Scrap and swarf collect in a gap at the back of our robot's base, between the top of the junction box and the stop housing above it. Please close that gap over its middle 130 mm.

Measure outward from the post that carries both, and upward from the box's top. The stop housing's front face is 62 mm out, and runs from 35 to 111 mm up. The box's top is flat to within 1° and ends at the lid joint, 133 mm out. It has three M5 threads, 113 mm out and 45 mm apart, the middle one on the centre line.

The guard mustn't touch the stop housing, which is shaken in a crash. It must be removable from outside, and take a push of 100 N at its free edge. Coolant splashes reach it. We build 400 arms a year, with one guard each.

One bent sheet does this. A foot 28 mm long lies on the box, with three 5.5 mm holes 14 mm from the bend, and ends 6 mm short of the lid joint. From the bend the sheet slopes toward the post at 65° for 78 mm. Its edge then stands about 70 mm up, in front of the stop housing's lower half and some 3 mm clear of it, so falling scrap slides off outward.

The width is 150 mm. A push of 100 N at the edge bends 2 mm sheet with 100 × 78 / 100 = 78 MPa, which DC01 bears without a set. At 1 mm it would be four times that, and the sheet would fold.

The blank is cut by laser and bent once, with an inner radius of 2 mm. It is tumbled to take the edges off, since hands come near it, and powder coated against the coolant.

The model, in build123d:

```python
"""Stop guard. The origin lies under the bend, where its two outer faces would meet."""

import math
from build123d import *

X, Y, Z = Vector(1, 0, 0), Vector(0, 1, 0), Vector(0, 0, 1)
SIDE = Plane((0, 0, 0), X, -Y)  # seen from the right: x ahead, y up
CLEAR = {3: 3.4, 4: 4.5, 5: 5.5, 6: 6.6, 8: 9, 10: 11, 12: 13.5, 16: 17.5}


def face(x, y, z, out, right=None):
    """The plane through a point that looks toward out."""
    return Plane((x, y, z), right or (Y if abs(out.X) > 0.9 else X), out)


def polar(radius, angle):
    return radius * math.cos(math.radians(angle)), radius * math.sin(math.radians(angle))


def grid(xs, ys):
    return [(x, y) for y in ys for x in xs]


SHIELD_W, SHIELD_T, SHIELD_FOOT, SHIELD_L, SHIELD_ANGLE, SHIELD_SCREWS = 150, 2, 28, 78, 65, grid([-14], (-45, 0, 45))  # the sheet that slopes from the box's top up to the stop


def disc(d, start, end, at=Plane.XY, d_end=None, mode=Mode.ADD):
    """A cylinder, or a cone to d_end, along the plane's normal."""
    with Locations(at.offset(start)):
        if d_end:
            Cone(d / 2, d_end / 2, end - start, align=(Align.CENTER, Align.CENTER, Align.MIN), mode=mode)
        else:
            Cylinder(d / 2, end - start, align=(Align.CENTER, Align.CENTER, Align.MIN), mode=mode)


def holes(points, d, start, end):
    for x, y in points:
        disc(d, start, end, face(x, y, 0, Z), mode=Mode.SUBTRACT)


tip, inner = Vector(*polar(SHIELD_L, SHIELD_ANGLE)), Vector(-SHIELD_T * math.tan(math.radians(SHIELD_ANGLE / 2)), SHIELD_T)
with BuildPart() as guard:
    with BuildSketch(SIDE) as side:
        Polygon((-SHIELD_FOOT, 0), (0, 0), tip, tip + Vector(*polar(SHIELD_T, SHIELD_ANGLE + 90)), inner, (-SHIELD_FOOT, SHIELD_T), align=None)
        for corner, radius in ((Vector(), 2 * SHIELD_T), (inner, SHIELD_T)):
            fillet(side.vertices().sort_by_distance(corner)[0], radius)
    extrude(amount=SHIELD_W / 2, both=True)
    holes(SHIELD_SCREWS, CLEAR[5], 0, SHIELD_T)

result = guard.part
```
